We need 1,000 a year of the bone between knuckle and middle joint in a prosthetic hand's longer fingers, whose axes are 41 mm apart. From the knuckle axis, it turns on a 3 mm pivot between bushes 9.4 mm apart, is pulled 0.95 mm off its middle, by one of two links that are 3.1 mm thick together, on a 2 mm pin, 6 mm long, 5.9 mm to the palm and 2.7 mm toward the tip, and rests when open on a ledge 2.3 mm wristward that lies from 2.7 mm behind the axis; at the far joint a 9.2 mm fingertip tongue turns in two 5 mm bushes with flanges seated 14 mm apart. A coupling link crosses inside it, from a 13.2 mm wide yoke 6.3 mm behind the axis at 7.6 mm to 5.5 mm in front at 48 mm; the drive pin sees 520 N, the ledge 780 N, and the nearest finger is 20.5 mm away.

The coupling link has to cross from back to palm inside this piece, so it becomes a channel: 15 mm wide, 9.6 mm clear inside, with 2.7 mm side walls and a 1.1 mm back. The back is open near the knuckle, where the coupling link enters.

At the knuckle a 9.2 mm hub runs between the bushes. Two cheeks, 6.2 mm over all with a 3.3 mm gap, take the drive links between them. The pull is off the middle, so the nearer cheek takes 371 of the 520 N. Less the chamfers, the pin bears there on 2 x 1.15 mm of metal, at 161 MPa.

The same cheeks carry toes that reach 4.25 mm behind the axis. They meet the ledge over 1.55 x 2.9 mm, at 173 MPa. That and the thin walls call for 7075, milled from bar and anodised. Most inside corners are 1.7 mm or more for the cutter.

The far end is a fork for the bushes. Its back stops 2 mm short of the joint axis and gives the fingertip a lip to rest on.

The model, in CadQuery:

```python
"""Long finger link."""

import math
import cadquery as cq

PROXIMAL = {"long": 41, "short": 34.5}  # knuckle to middle joint
LINK_W, LINK_EAR_R, LINK_FRONT, LINK_BACK_R, LINK_EDGE_R = 15, 5.4, 7.5, 4, 1
LINK_FLOOR, LINK_HEEL, LINK_BRIDGE, LINK_WINDOW, LINK_LIP = -4.3, 5.6, 8.6, 15, 2
LINK_SILL = LINK_WINDOW + 0.2  # the channel's floor ends square, clear of the cast coupling link
FORK_GAP = 9.6
FORK_W = 14
TONGUE_W = 9.2
CHEEKS_W, CHEEK_GAP, HUB_R = 6.2, 3.3, 2.8
TOE_BACK = -4.25
TOE_T = 0.8
TOE_ROOT = -2.1
CUTTER_R = 1.7  # inside corners of the small milled pieces
LEAD_IN = 0.3  # chamfer of bores, seats and what goes into them
PAD_SHORT_OF = 12
DRIVE_PIN = 2
PIN_SEAT = DRIVE_PIN - 0.01  # the dowels are pressed in
PIVOT_D = 3
BUSH_FLANGE = 8.1
PIVOT_SEAT, FLANGE_SINK_D = 5, BUSH_FLANGE + 0.4  # the bushes are pressed in
CRANK = {"finger": (6.5, 25), "thumb": (8.5, 20)}  # radius, angle above y
NUT_STOP = (-2.7, -3.75, -2.3)  # the ledge that the toes rest on: its front (y), foot and top (z)


def polar(r, degrees):
    return r * math.cos(math.radians(degrees)), r * math.sin(math.radians(degrees))


def across(width):
    """A (y, z) workplane at the low side of something width wide about the middle."""
    return cq.Workplane("YZ", origin=(-width / 2, 0, 0))


def lobes(circles, width):
    """A plate that runs anticlockwise round circles (y, z, r): r is 0 at a sharp corner and negative in a hollow."""
    normals = []
    for (u, v, r), (u2, v2, r2) in zip(circles, circles[1:] + circles[:1]):
        normals.append(math.degrees(math.atan2(v2 - v, u2 - u) - math.acos((r - r2) / math.hypot(u2 - u, v2 - v))))
    side = across(width)
    for i, (u, v, r) in enumerate(circles):
        a, b = normals[i - 1], normals[i]
        turn = (b - a) % 360 - 360 * (r < 0)
        points = []
        for k in range(3):
            du, dv = polar(r, a + turn * k / 2)
            points.append((u + du, v + dv))
        side = side.lineTo(*points[0]) if i else side.moveTo(*points[0])
        if r:
            side = side.threePointArc(points[1], points[2])
    return side.close().extrude(width)


def block(width, y0, y1, z0, z1):
    """A box about the middle plane."""
    return (
        cq.Workplane("XY")
        .box(width, y1 - y0, z1 - z0, centered=(True, False, False))
        .translate((0, y0, z0))
    )


def cross_bore(at, d, width, mouths=(-1, 1)):
    """A bore along x at (y, z), with lead-ins in faces that lie width apart."""
    bore = across(40).center(*at).circle(d / 2).extrude(40)
    for side in mouths:
        lead_in = cq.Solid.makeCone(
            d / 2 + LEAD_IN, d / 2 - 0.1, LEAD_IN + 0.1,
            cq.Vector(side * width / 2, *at), cq.Vector(-side, 0, 0),
        )
        bore = bore.union(cq.Workplane(obj=lead_in))
    return bore


size = "long"

length, back, window, ledge = PROXIMAL[size], -LINK_EAR_R, 0.3, NUT_STOP[2]
pin = polar(*CRANK["finger"])

# side outline, run on past its heel
r = 6
link = lobes(
    [(0, length, LINK_EAR_R), (0, -10, LINK_EAR_R), (LINK_FRONT - r, -10, r), (LINK_FRONT - r, length - PAD_SHORT_OF, r)],
    LINK_W,
)
link = link.faces("|X").edges().fillet(LINK_EDGE_R)
link = link.intersect(block(LINK_W, back, 20, LINK_HEEL, 60).edges("|Z").fillet(LINK_BACK_R))

# window for the yoke
link = link.cut(
    across(20)
    .polyline([(window, 0), (window, 10.5), (back - 1, LINK_WINDOW + 0.9), (back - 1, 0)])
    .close()
    .extrude(20)
    .edges(cq.selectors.NearestToPointSelector((0, window, 10.5)))
    .fillet(3)
)

# cheeks, toes and hub
link = link.union(lobes(
    [(0, 0, HUB_R), (*pin, 2.1), (LINK_FRONT, LINK_HEEL, 0), (6.4, LINK_HEEL + 1, 0), (window, LINK_HEEL + 1, 0),
     (window - CUTTER_R, LINK_HEEL - 0.6, -CUTTER_R)],
    CHEEKS_W,
))
link = link.union(lobes(
    [(0, 0, HUB_R), (TOE_BACK, ledge + TOE_T, 0), (TOE_BACK, ledge, 0), (TOE_ROOT, ledge - CUTTER_R, -CUTTER_R)],
    CHEEKS_W,
))
link = link.union(across(TONGUE_W).circle(HUB_R).extrude(TONGUE_W))

# channel, fork and the gap between the cheeks
for y0, z0, z1 in (
    (LINK_FLOOR, LINK_BRIDGE, 60),
    (-20, length - LINK_LIP, 60),
    (-20, LINK_BRIDGE, LINK_SILL),
):
    link = link.cut(block(FORK_GAP, y0, 20, z0, z1).edges("|Y").fillet(CUTTER_R))
link = link.cut(block(CHEEK_GAP, LINK_FLOOR, 20, -10, LINK_BRIDGE + 1))

# sinks for the bush flanges
for side in (-1, 1):
    link = link.cut(
        cq.Workplane("YZ", origin=(side * FORK_W / 2, 0, 0))
        .center(0, length)
        .circle(FLANGE_SINK_D / 2)
        .extrude(side * 13)
    )

link = link.cut(cross_bore((0, 0), PIVOT_D, TONGUE_W))
link = link.cut(cross_bore((0, length), PIVOT_SEAT, FORK_W))
link = link.cut(cross_bore(pin, PIN_SEAT, CHEEKS_W, [1]))

result = link
```
